- Flat carrier that ties four motors, the electronics and the upper fittings of a small quadcopter to its plastic guard. 10,000 a year.
- Datum: centre of the aircraft, x to the left, y aft, in mm.
- Motors hang below at (±40, ±40), each on four M2 screws at 4.5 from its axis along x and y. A 4 mm clip on the shaft turns level with the plate.
- M2 screws to the guard: (±16.4, -68.4), (±25.2, 0), (±9, 60). M2 screws to the fittings above: (±12.3, ±37.5).
- M1.6 screws to the electronics: (±18, 0), (0, ±18).
- A collar for the battery leads, 10.2 x 5, comes through at (0, -50.2).
- The guard's recess ends at x ±28 at the waist and at (±19.5, -71.4) in front. An antenna starts at y 64.8; its two leads come up at (0, 61.3).
- A camera 20 wide tilts between the nose screws and at this level reaches back to y -55.7. A capacitor of 8 mm diameter, along y at x 0, reaches up into this level from y -38 to -26.5.
- A latch above, 14 wide about x 0, is pressed down until its tip at y 56 lands on the plate.
- Load: 30 N down on any motor. Air to the propellers passes through this level.
- Every gram counts, and so does price.

The load case is a finger on one motor, and the air wants as little plate as possible over the ducts. I drill and rout 2 mm sheet of 7075-T6 and anodise it black. Carbon laminate would be lighter but dearer.

Each arm is 7 mm wide. With 30 N about 35 mm from its root, it sees 30 x 35/(7 x 2²/6) = 225 MPa even if it works alone, under half the yield stress. A 5.5 mm strut from each motor toward the nose or tail makes a triangle with the arm and shares that load.

Round pads of 16.4 mm carry the motors, with a 4.8 mm hole that clears the turning clip. Two prongs reach forward to the nose screws. A 30 mm hole in the middle and a window fore and aft take out weight. The lead slot is 10.6 x 5.4 mm, 0.2 mm clear of the collar all round. Corners have 1.6 mm radii, so a 3 mm cutter can run round them.

The model, in CadQuery:

```python
"""Motor plate. x and y are the aircraft's; z counts from the ground it stands on, and the plate's underside lies at 34.5."""

import math
import cadquery as cq

MOTOR_XY = 40
CORNERS = [(1, -1), (-1, -1), (-1, 1), (1, 1)]  # front left, front right, rear right, rear left
DIAGONAL = MOTOR_XY * math.sqrt(2)
PLATE_Z = 34.5
OUTER = 77.5
SEAT_X = 28
NOSE_SEAT = (19.5, 71.4)
STACK = 25.5
STACK_R = STACK / math.sqrt(2)
STACK_XY = [(0, -STACK_R), (STACK_R, 0), (0, STACK_R), (-STACK_R, 0)]
PLATE_T, ARM_W, PAD_D, STRUT_W, SPINE_X, PLATE_END, PLATE_R = 2, 7, 16.4, 5.5, 15, 64, 1.6
M2_CLEAR = 2.2
NOSE_SCREW, WAIST_SCREW, TAIL_SCREW = (16.4, -68.4), (25.2, 0), (9, 60)
SHELL_SCREW = (12.3, 37.5)
GUARD_SCREWS = [(s * x, y) for x, y in (NOSE_SCREW, WAIST_SCREW, TAIL_SCREW) for s in (1, -1)]
PRONG = (NOSE_SEAT[0] - 0.4, 0.4 - NOSE_SEAT[1])  # outer corner of the prongs, 0.4 inside the guard's recess
LEAD_SLOT, LEAD_SLOT_Y, COLLAR_T = (8.4, 3.2), -50.2, 0.9
HUB_WINDOW_D = 30
PLATE_WINDOWS = [  # their +x halves
    [(3.5, -42), (9.7, -37.5), (11, -32), (11, -21.5)],
    [(11, 21.5), (11, 32), (9.7, 37.5), (11, 43), (11, 54)],
]
STRUT = ((40, 43), (15, 62))
MOTOR_PCD = 9
MOTOR_HOLES = [(MOTOR_PCD / 2 * math.cos(a), MOTOR_PCD / 2 * math.sin(a)) for a in map(math.radians, range(45, 360, 90))]


def mirrored(half):
    """A closed outline from its +x half."""
    return [*half, *[(-x, y) for x, y in reversed(half) if x]]


def underside(x=0, y=0):
    """A workplane on the plate's underside."""
    return cq.Workplane("XY", origin=(x, y, PLATE_Z))


def motor_plane(sx, sy):
    """The plane of a motor, its x axis towards the middle of the aircraft."""
    return cq.Plane(origin=(sx * MOTOR_XY, sy * MOTOR_XY, PLATE_Z), xDir=(-sx, -sy, 0), normal=(0, 0, 1))


def motor_screw_places():
    points = [motor_plane(sx, sy).toWorldCoords((x, y)) for sx, sy in CORNERS for x, y in MOTOR_HOLES]
    return [(p.x, p.y) for p in points]


def plate_holes():
    """The drilled holes of the motor plate, by diameter."""
    shell = [(sx * SHELL_SCREW[0], sy * SHELL_SCREW[1]) for sx, sy in CORNERS]
    return {1.8: STACK_XY, M2_CLEAR: [*motor_screw_places(), *GUARD_SCREWS, *shell], 4.8: [(sx * MOTOR_XY, sy * MOTOR_XY) for sx, sy in CORNERS]}


def plate_blank():
    """The motor plate with its windows; two prongs reach forward to the nose screws."""
    prong = [(10.8, -55.2), (10.8, -64.5), (NOSE_SCREW[0] - 2.4, PRONG[1]), PRONG, (PRONG[0], -60)]
    nose = [(0, -55.2), *prong, (8.4, -49), (7, -43.6), (SPINE_X, -40.3), (SPINE_X, -16)]
    tail = [(SPINE_X, 16), (SPINE_X, PLATE_END), (3, PLATE_END), (3, 58.5), (0, 58.5)]
    waist = [(20, -5), (SEAT_X - 0.2, -3), (SEAT_X - 0.2, 3), (20, 5)]
    blank = underside().polyline(mirrored([*nose, (17, -10), *waist, (17, 10), *tail])).close().extrude(PLATE_T)
    for sx, sy in CORNERS:
        pad = cq.Workplane(motor_plane(sx, sy)).circle(PAD_D / 2).extrude(PLATE_T)
        arm = cq.Workplane(motor_plane(sx, sy)).center(DIAGONAL / 2, 0).rect(DIAGONAL, ARM_W).extrude(PLATE_T)
        a, b = (cq.Vector(sx * x, sy * y, PLATE_Z) for x, y in STRUT)
        strut = (
            cq.Workplane(cq.Plane(origin=(a + b) * 0.5, xDir=b - a, normal=(0, 0, 1)))
            .slot2D((b - a).Length + STRUT_W, STRUT_W)
            .extrude(PLATE_T)
        )
        blank = blank.union(pad).union(arm).union(strut)
    blank = blank.cut(underside(0, (PLATE_END + OUTER) / 2).rect(2 * OUTER, OUTER - PLATE_END).extrude(PLATE_T))
    for half in PLATE_WINDOWS:
        blank = blank.cut(underside().polyline(mirrored(half)).close().extrude(PLATE_T))
    blank = blank.edges("|Z").fillet(PLATE_R)
    lead_slot = (
        underside(0, LEAD_SLOT_Y)
        .rect(*[v + 2 * (COLLAR_T + 0.2) for v in LEAD_SLOT])
        .extrude(PLATE_T)
        .edges("|Z")
        .fillet(PLATE_R)
    )
    return blank.cut(lead_slot).cut(underside().circle(HUB_WINDOW_D / 2).extrude(PLATE_T))


plate = plate_blank()
for d, places in plate_holes().items():
    plate = plate.cut(underside().pushPoints(places).circle(d / 2).extrude(PLATE_T))

result = plate
```
